We need the cross member that ties a cart's two chassis rails together and holds the top of the front axle's stay. The rails are upright 3 mm webs with their outer faces 359 mm apart and level undersides. The tub's floor ribs rest on this part at the height of those undersides. The stay is a flat 25 x 4 mm bar in the middle of the cart, rising backwards at 55 degrees. Its upper face would meet the plane of the rails' undersides 110 mm behind the front axle. Two M8 bolts hold it, 18 and 38 mm down that face from there. When the loaded cart hits a kerb, the stay pushes up along its length with 3.2 kN. The cart lives outdoors. 40,000 a year.

The stay's push has an upright part of 2.6 kN in the middle of a 359 mm span, or 235 Nm. A flat strip 52 mm wide and 2.5 mm thick has 54 mm³ and would fold up at once. So I bend the front edge down into an apron that lies in line with the stay. The force then runs in the plane of the sheet, and the stay can stay straight where it is bolted.

The apron is 48 mm deep in the middle, where the bending is greatest, and tapers to 12 mm at the rails. Its ends are welded under them. The level part carries the tub's ribs, and its ends, 52 mm wide, turn up 14 mm outside the rails. The bolt holes are 9 mm.

It is S355, pierced and bent in a progressive die, with the apron folded on a brake afterwards, then welded and powder coated. I expect the apron's welded ends to come near yield at the kerb; that needs a test.

The model, in CadQuery:

```python
"""Middle member. x runs backwards from the front axle and z up from the ground; the rails' undersides are at z = DECK."""

from math import cos, radians, sin, tan
import cadquery as cq

FRAME_T = 2.5
RAIL_T = 3
STAY_T = 4
BAR_T = 6
BEND_R = FRAME_T  # inside radius, one thickness
BOLT_HOLE = 9
DECK = 286  # top of the cross members
RAIL_Y = 176.5
MIDDLE_MEMBER, MIDDLE_RISE = (121, 173), 14
MIDDLE_APRON, APRON_HALF, MIDDLE_BEVEL = 48, RAIL_Y + RAIL_T, (155, 36)  # an apron slopes down in line with the stay; its ends are welded under the rails
MIDDLE_HALF = RAIL_Y + RAIL_T + 2 * FRAME_T
BAR_Z = 144
BAR_TOP = BAR_Z + BAR_T
STAY_KNEE = 19
STAY_ANGLE = 55
STAY_BOLTS = (16, 36)
STAY_AT = cq.Plane(
    origin=(STAY_KNEE, 0, BAR_TOP + STAY_T / 2),
    xDir=(cos(radians(STAY_ANGLE)), 0, sin(radians(STAY_ANGLE))),
    normal=(-sin(radians(STAY_ANGLE)), 0, cos(radians(STAY_ANGLE))),
)  # x runs up the stay from its knee
STAY_L = (DECK - FRAME_T / 2 - STAY_AT.origin.z - (STAY_T + FRAME_T) / 2 * cos(radians(STAY_ANGLE))) / sin(radians(STAY_ANGLE))  # to the apron's fold


def up_stay(run, off=0):
    """A point in side view, by its run from the stay's knee and its place off the stay's middle."""
    at = STAY_AT.toWorldCoords((run, 0, off))
    return at.x, at.z


def channel(half, floor, radius):
    """A block as long as the member is wide, with its lower edges rounded."""
    return (
        cq.Workplane("XY", origin=(MIDDLE_MEMBER[0], 0, floor))
        .box(MIDDLE_MEMBER[1] - MIDDLE_MEMBER[0], 2 * half, DECK + MIDDLE_RISE - floor, centered=(False, True, False))
        .edges("|X and <Z")
        .fillet(radius)
    )


# its ends turn up round the rails
member = channel(MIDDLE_HALF, DECK - FRAME_T, BEND_R + FRAME_T).cut(
    channel(MIDDLE_HALF - FRAME_T, DECK, BEND_R)
)

# the turned-down edge, folded in line with the stay
under, over = STAY_T / 2, STAY_T / 2 + FRAME_T
apron_end = STAY_L - MIDDLE_APRON
mitre = FRAME_T / 2 * tan(radians(STAY_ANGLE / 2))
outer_fold = up_stay(STAY_L + mitre, over)
inner_fold = up_stay(STAY_L - mitre, under)
flange = (
    cq.Workplane("XZ", origin=(0, APRON_HALF, 0))
    .polyline([
        (MIDDLE_MEMBER[0], DECK - FRAME_T),
        (MIDDLE_MEMBER[0], DECK),
        outer_fold,
        up_stay(apron_end, over),
        up_stay(apron_end, under),
        inner_fold,
    ])
    .close()
    .extrude(2 * APRON_HALF)
)
flange = flange.edges(cq.selectors.NearestToPointSelector((outer_fold[0], 0, outer_fold[1]))).fillet(BEND_R + FRAME_T)
flange = flange.edges(cq.selectors.NearestToPointSelector((inner_fold[0], 0, inner_fold[1]))).fillet(BEND_R)

# bevelled ends
bevel = (
    cq.Workplane(STAY_AT)
    .polyline([
        (apron_end, APRON_HALF - MIDDLE_BEVEL[0]),
        (apron_end, APRON_HALF),
        (apron_end + MIDDLE_BEVEL[1], APRON_HALF),
    ])
    .close()
    .extrude(STAY_T + FRAME_T)
)
flange = flange.cut(bevel).cut(bevel.mirror("XZ"))

# bolt holes for the stay
bolts = (
    cq.Workplane(STAY_AT)
    .pushPoints([(STAY_L - run, 0) for run in STAY_BOLTS])
    .circle(BOLT_HOLE / 2)
    .extrude(STAY_T + FRAME_T)
)

result = member.union(flange).cut(bolts)
```
